An upright motor drives a parallel lifting screw through gears. This part is the gear between them.

- Both neighbours are steel pinions: module 1, 18 teeth, 20 degree pressure angle, 6 mm wide. Their axes are 40 mm apart, and this gear sits midway on the line between them.
- It turns on a fixed stainless pin of 5 mm diameter. Between the pin's head and the ceiling of the gear case there are 11 mm; the pinions' teeth occupy the first 6 mm from the head.
- The motor gives 0.3 N m at 320 rpm, in both directions, for a few seconds at a time.
- The case is closed against dust.
- 150 pieces a year.

Centres 20 mm apart leave one tooth count: 2 x 20 - 18 = 22 teeth at module 1. The two equal pinions then turn at the same speed, whatever lies between them.

Each mesh carries 0.3 / 0.009 = 33 N, so the pin takes about 67 N. Phosphor bronze runs well on both the steel pinions and the stainless pin, so the gear needs no separate bush.

The teeth are 6 mm wide, like the pinions'. A 10 mm hub extends the gear to 10.8 mm, which fills the space under the ceiling but for 0.2 mm and keeps the teeth in line. It also lengthens the bearing, where the pressure is 67 / (5 x 10.8) = 1.2 MPa.

The blank is turned and reamed first and then hobbed on its bore, so that the teeth run true to the pin.

The model, in FreeCAD:

```python
"""Lift idler."""

import math

import FreeCAD as App
import Part
from FreeCAD import Vector

EDGE = 0.3  # lead-in on turned edges
TUB_BOTTOM = 14
TUB_T = 2
FLOOR_Z = TUB_BOTTOM + TUB_T
MODULE = 1
IDLER_TEETH = 22
BACKLASH = 0.08
GEAR_W = 6
GEAR_Z = 17.5
IDLER_PIN_D = 5
CASE_POCKET = 12.5


def polar(r, angle):
    return Vector(r * math.cos(math.radians(angle)), r * math.sin(math.radians(angle)), 0)


def gear_outline(teeth):
    """Involute teeth of 20 degrees, with a tooth on +x."""
    pitch = MODULE * teeth / 2
    pressure = math.radians(20)
    base, tip, root = pitch * math.cos(pressure), pitch + MODULE, pitch - 1.25 * MODULE

    def half_tooth(r):
        roll = math.acos(min(base / r, 1))
        return math.degrees((math.pi * MODULE / 2 - BACKLASH) / (2 * pitch)
                            + math.tan(pressure) - pressure - math.tan(roll) + roll)

    radii, step = (base, pitch, tip), 360 / teeth
    edges = []
    for at in (k * step for k in range(teeth)):
        rise = [polar(r, at - half_tooth(r)) for r in radii]
        fall = [polar(r, at + half_tooth(r)) for r in reversed(radii)]
        root_start = polar(root, at + half_tooth(base))
        root_end = polar(root, at + step - half_tooth(base))
        edges += [
            Part.LineSegment(polar(root, at - half_tooth(base)), rise[0]).toShape(),
            Part.Arc(*rise).toShape(),
            Part.Arc(rise[-1], polar(tip, at), fall[0]).toShape(),
            Part.Arc(*fall).toShape(),
            Part.LineSegment(fall[-1], root_start).toShape(),
            Part.Arc(root_start, polar(root, at + step / 2), root_end).toShape(),
        ]
    return Part.Face(Part.Wire(edges))


IDLER_GEAR_L = FLOOR_Z + CASE_POCKET - GEAR_Z - 0.2

hub = Part.makeCylinder(10 / 2, IDLER_GEAR_L)
hub = hub.makeChamfer(EDGE, [e for e in hub.Edges if e.CenterOfMass.z > IDLER_GEAR_L - 0.01])

gear = gear_outline(IDLER_TEETH).extrude(Vector(0, 0, GEAR_W))
gear = gear.fuse(hub).removeSplitter()

# pin bore, with a 90 degree countersink at the top
gear = gear.cut(Part.makeCylinder(IDLER_PIN_D / 2, IDLER_GEAR_L + 2, Vector(0, 0, -1)))
gear = gear.cut(Part.makeCone(IDLER_PIN_D / 2, IDLER_PIN_D / 2 + EDGE, EDGE, Vector(0, 0, IDLER_GEAR_L - EDGE)))

result = gear
Part.show(result)
```
